A 5.9 cm³ two-stroke model engine needs a cylinder liner for a ringless aluminium piston. Heights count from the crankcase deck, up positive; angles from the exhaust.

- Case bore 23 mm. The head's recess is 27 mm wide, and its gaskets (20.2 mm inside) press at +3 mm.
- Exhaust duct: 12 mm, centred at −13. Transfer channels at ±90° end at −13, the one at 180° at −15.
- Deck pin: 2 mm, 1.2 mm high, 13.5 mm from the axis at 60°.
- Piston: 19.96 mm, top 2 mm relieved. Its crown moves from −16.9 to +1.9, its skirt ends 19.3 mm lower. Crank throw 9.4 mm, rod 34 mm.
- The crank sweeps up to −37.
- Exhaust open about 170° of crank, transfers about 120°. Fresh charge must not run straight to the exhaust.
- 41 bar peak, about 150 °C, 30,000 rpm, oil in the fuel.
- 20,000 a year.

With no ring, the liner itself must seal at the top of the stroke and run free below. It is turned from C360 brass, its ports milled, then honed and nickel plated for a hard running face.

The bore is honed to 20.016 mm, and 0.008 mm of nickel a side brings it to 20. Above the exhaust port it narrows by 0.06 mm, which pinches the piston by 0.005 mm just below its relieved crown. The 1.47 mm wall sees 4.1 × 10 / 1.47 = 28 MPa from gas pressure.

The exhaust port is 13 mm wide and opens 7.2 mm above bottom dead centre, for 169°. The transfers open at 3.8 mm, for 121°, and aim 30° away from the exhaust. The port opposite the exhaust aims 55° upward, so the charge loops through the head. Port corners have a 1.5 mm radius.

A 3 mm flange sits on the deck. Its 2.1 mm notch takes the pin and fixes the ports' direction.

CAD program (OpenSCAD, mm):

```openscad
// Sleeve. Heights here count from the crankshaft's axis, up positive; the crankcase deck lies at 49.5.

$fn = 96;

play = 0.04;
bore = 20;
stroke = 18.8;
rod_length = 34;
throw = stroke / 2;
crown_h = 8;
top_centre = throw + rod_length + crown_h;
deck_z = 49.5;
sleeve_d = 23;
index_d = 2;
index_r = 13.5;
index_angle = 60;
sleeve_foot = 17;
flange_d = 27;
sleeve_top = 52.5;
sleeve_taper = 0.06;
nickel = 0.008;  // electroless, so it lies evenly: the bore is honed oversize first, and this coat brings it to size
port_z = top_centre - stroke;
port_r = 1.5;

// angle, skew, rake, width, height, top
exhaust = [0, 0, 0, 13, 7.2, 7.2];
right_transfer = [85, -25, 0, 9, 3.8, 3.8];
left_transfer = [-85, 25, 0, 9, 3.8, 3.8];
boost = [180, 0, 55, 8, 3.2, 3.4];
ports = [exhaust, right_transfer, left_transfer, boost];

eps = 0.01;

// Revolves a profile of diameters and heights about the z axis.
module turned(profile) {
    rotate_extrude($fn = 360, convexity = 4)
        polygon([for (p = profile) [p[0] / 2, p[1]]]);
}

sleeve_outside = [
    [sleeve_d - 1, sleeve_foot],
    [sleeve_d - play, sleeve_foot + 0.5],
    [sleeve_d - play, deck_z],
    [flange_d - play, deck_z],
    [flange_d - play, sleeve_top]
];
honed_d = bore + 2 * nickel;
sleeve_inside = [
    [honed_d - sleeve_taper, sleeve_top],
    [honed_d, port_z + exhaust[5] + 0.2],
    [honed_d, sleeve_foot + 1],
    [bore + 0.8, sleeve_foot]
];
notch_floor = index_r - index_d / 2 - 0.1;
notch_width = index_d + 0.1;

// A port's cutter, turned about the middle of the port's top edge in the bore.
module port_cutter(angle, skew, rake, width, height, top) {
    rotate([0, 0, angle])
        translate([bore / 2, 0, port_z + top])
            rotate([0, rake, skew])
                translate([0, 0, -height / 2])
                    rotate([90, 0, 90])
                        linear_extrude(height = 0.8 * bore, center = true)
                            offset(r = port_r)
                                offset(delta = -port_r)
                                    square([width, height], center = true);
}

module notch() {
    rotate([0, 0, index_angle])
        translate([notch_floor, -notch_width / 2, deck_z - eps])
            cube([index_d, notch_width, sleeve_top - deck_z + 2 * eps]);
}

module sleeve() {
    difference() {
        turned(concat(sleeve_outside, sleeve_inside));
        for (port = ports)
            port_cutter(port[0], port[1], port[2], port[3], port[4], port[5]);
        notch();
    }
}

sleeve();
```
